On a slot die the upper half must be set forward or back by 0.25 mm, and this piece is the fixed datum it is set from. It sits in a ground groove along the rear of the lower half, 14 wide, 4 deep and 1,310 long. Measure height from the groove floor and x from the groove's rear wall. Nine M6 screws come up through the floor at x 7, pitch 150. The upper half's back face stands at x 14.5, with loose shims between it and this piece. That half has twelve M8 threads at height 18, pitch 112.5, for pulling it back, and must also be pushed forward at six points, pitch 225, at the same height. It weighs about 55 kg and slides on ground steel. Solvent gets everywhere. Yearly need: 30.

Straightness over 1.3 m matters more than strength here: sliding 55 kg takes only about 110 N at a friction of 0.2. The bar is milled from 17-4PH and ground, so it matches the die halves in corrosion and expansion.

A key 13.98 mm wide fits the 14 mm groove with 0.02 mm play, so the groove sets the position and the nine M6 screws only hold it down. The bar rests on the groove floor and stays 0.2 mm clear of the ledge behind, which avoids seating on two levels. Its front is one plane from key to top, so the shims bear on the same face that locates the bar.

Above the groove it is 18 mm thick. That sinks the M8 pull heads 8.5 mm and leaves 9.5 mm under them, and gives the six push screws a long thread. It is 1 mm short at each end, to stay inside the die's end faces.

The model, in build123d:

```python
"""Offset bar, placed as in the die: x from the lower half's rear face, y from the middle, z up from the lower half's underside.

The brief's datum, the groove's rear wall and floor, is at x = 4, z = 47.
"""

from build123d import *

HALF = 655
PITCH = 37.5
UP = (0, 0, 1)
FORE = (1, 0, 0)
THREAD_PITCH = {4: 0.7, 5: 0.8, 6: 1, 8: 1.25, 10: 1.5, 12: 1.75, 16: 2}
CORE = {4: 3.3, 5: 4.2, 6: 5, 8: 6.8, 10: 8.5, 12: 10.2, 16: 14}
CLEAR = {4: 4.5, 5: 6, 6: 6.6, 8: 9, 10: 11, 12: 13.5}
COUNTERBORE = {4: 8, 5: 10, 6: 11, 8: 14, 12: 20}
LEDGE_Z, BAR_W, BAR_H, OFFSET_Z, BAR_END = 51, 18, 23, 65, HALF - 1
GROOVE_X, GROOVE_Z, GROOVE_PLAY, BAR_LIFT = 4, 47, 0.02, 0.2  # the bar is keyed in a ground groove
EDGE = 1
SINK = 8.5


def row(count, pitch):
    return [(k - (count - 1) / 2) * pitch for k in range(count)]


PULL_YS, PUSH_YS, BAR_YS = row(12, 3 * PITCH), row(6, 6 * PITCH), row(9, 4 * PITCH)
BAR_BOLTS = [((GROOVE_X + BAR_W) / 2, y, 0) for y in BAR_YS]
PULL_SCREWS, PUSH_SCREWS = [(0, y, OFFSET_Z) for y in PULL_YS], [(0, y, OFFSET_Z) for y in PUSH_YS]
BAR_SEATS = (PULL_SCREWS, FORE, 8, SINK, BAR_W - SINK)
BAR_TAPS = [(PUSH_SCREWS, FORE, 8, BAR_W + 4), ([(x, y, GROOVE_Z) for x, y, _ in BAR_BOLTS], UP, 6, 14)]
BELOW = (Align.CENTER, Align.CENTER, Align.MAX)


def facing(places, direction, sink=0):
    """Locations whose -z points in the direction, as a screw's shank does."""
    return [Plane(place, UP if direction[0] else FORE, -Vector(direction)).location * Pos(0, 0, -sink) for place in places]


def drill(places, direction, diameter, depth):
    with Locations(facing(places, direction)):
        Cylinder(diameter / 2, depth, align=BELOW, mode=Mode.SUBTRACT)


def core_hole(size, depth, fine=None):
    return size - fine if fine else CORE[size], depth + 3 * (fine or THREAD_PITCH[size])


def tap(places, direction, size, depth, fine=None):
    drill(places, direction, *core_hole(size, depth, fine))
    drill(places, direction, size, depth)


def seat(places, direction, size, depth, grip):
    drill(places, direction, COUNTERBORE[size], depth)
    drill(places, direction, CLEAR[size], depth + grip)


with BuildPart() as bar:
    with Locations((BAR_W / 2, 0, LEDGE_Z + BAR_H)):
        Box(BAR_W, 2 * BAR_END, BAR_H - BAR_LIFT, align=BELOW)
    with Locations((BAR_W, 0, GROOVE_Z)):  # key
        Box(BAR_W - GROOVE_X - GROOVE_PLAY, 2 * BAR_END, BAR_H, align=(Align.MAX, Align.CENTER, Align.MIN))
    long_edges = bar.edges().filter_by(Axis.Y)
    chamfer(long_edges.group_by(Axis.X)[0] + long_edges.group_by(Axis.Z)[0], EDGE)
    seat(*BAR_SEATS)
    for holes in BAR_TAPS:
        tap(*holes)

result = bar.part
```
